- Carries the far end of a worm shaft in an outdoor gearbox and takes its thrust in one direction.
- Datum: worm axis and the machined face of two housing posts that takes the thrust. "Behind" is away from the worm.
- Journal: 7.96 mm, ends 7 mm behind the face, its last 0.5 mm chamfered.
- Ball thrust bearing: 8 × 16 × 5 mm, from 2.5 mm ahead of the face to 2.5 mm behind.
- Posts: 20 mm apart, tops 7 mm above the axis, thrust faces machined down to 6.5 mm below it, M3 threads at ±13.3 mm, 3.1 mm behind the face.
- Case wall 7.5 mm behind the face.
- Gears: one of 34.7 mm turns on the shaft, 2.5 mm ahead of the face. Its pinion, 12.5 mm across and level with the axis on one side, comes within 15.8 mm of the axis and ends 0.75 mm ahead of the face.
- Standing load 1.6 kN thrust and 430 N radial; a quarter of that while turning at 18 rpm.
- Drops in from above with the shaft. Yearly number: 30,000.

Slow turning in grease suits a plain bearing, and sintered bronze makes bearing and block one pressed part. The bore is 8 mm and its plain length 4.5 mm, of which the journal's chamfer leaves 4 mm to bear, so 430 N gives 430 / (8 × 4) = 13 MPa standing and about 3 MPa running.

The thrust bearing lies in a pocket 16.15 mm across and 4.5 mm deep, which centres it and saves length. A 2 mm flange, 30 mm wide, rests on the posts' faces and passes the thrust to them. That flange and the 1.9 mm wall beside the pocket are the thin places in that path, so they need a load test at 1.6 kN.

The body is 19.96 mm wide and drops between the posts. Two 3 mm ears lie on the post tops and set the height. Their 3.2 mm screw holes run across the pressing direction, so they are drilled afterwards.

The part in OpenSCAD (millimetres):

```openscad
// Fixed bush. A pillow block along z, with a pocket for the thrust bearing; its -y is the gearbox's up.
//
// z = 0 is the flange's front, 2 mm ahead of the posts' face, and z points away from the worm.

$fn = 96;

BUSH_BORE = 8;
THRUST_D = 16;
THRUST_W = 5;
FAR_THRUST = 33.5;
BUSH_W = 12;
BLOCK_W = 20;
FLANGE_T = 2;
FLANGE_HALF = 15;
FIXED_BUSH_L = 9;
BUSH_EAR_T = 3;
BUSH_EAR_HALF = 16.8;
BUSH_HOLE = 3.2;
// the far thrust bearing lies in the fixed bush
POCKET_D = THRUST_D + 0.15;
POCKET_DEEP = THRUST_W - 0.5;
BUSH_SCREWS = [for (s = [-1, 1]) [s * 13.3, 38.6]];

top = BLOCK_W / 2;
half = BLOCK_W / 2 - 0.02;
flange_r = 1;
eps = 0.01;

// The body with its two ears.
module body() {
    circle(half);
    translate([-half, -top]) square([2 * half, top]);
    translate([-BUSH_EAR_HALF, -top]) square([2 * BUSH_EAR_HALF, BUSH_EAR_T]);
}

// The body with its two ears and the thrust flange.
module flange() {
    body();
    hull() {
        translate([-FLANGE_HALF, -top]) square([2 * FLANGE_HALF, top]);
        for (s = [-1, 1])
            translate([s * (FLANGE_HALF - flange_r), BUSH_W / 2 - flange_r]) circle(flange_r);
    }
}

difference() {
    union() {
        linear_extrude(FLANGE_T) flange();
        linear_extrude(FIXED_BUSH_L) body();
    }
    translate([0, 0, -eps]) cylinder(d = BUSH_BORE, h = FIXED_BUSH_L + 2 * eps);
    translate([0, 0, -eps]) cylinder(d = POCKET_D, h = POCKET_DEEP + eps);
    for (p = BUSH_SCREWS)
        translate([p[0], -top + BUSH_EAR_T + eps, p[1] - FAR_THRUST])
            rotate([90, 0, 0])
                cylinder(d = BUSH_HOLE, h = BUSH_EAR_T + 2 * eps);
}
```
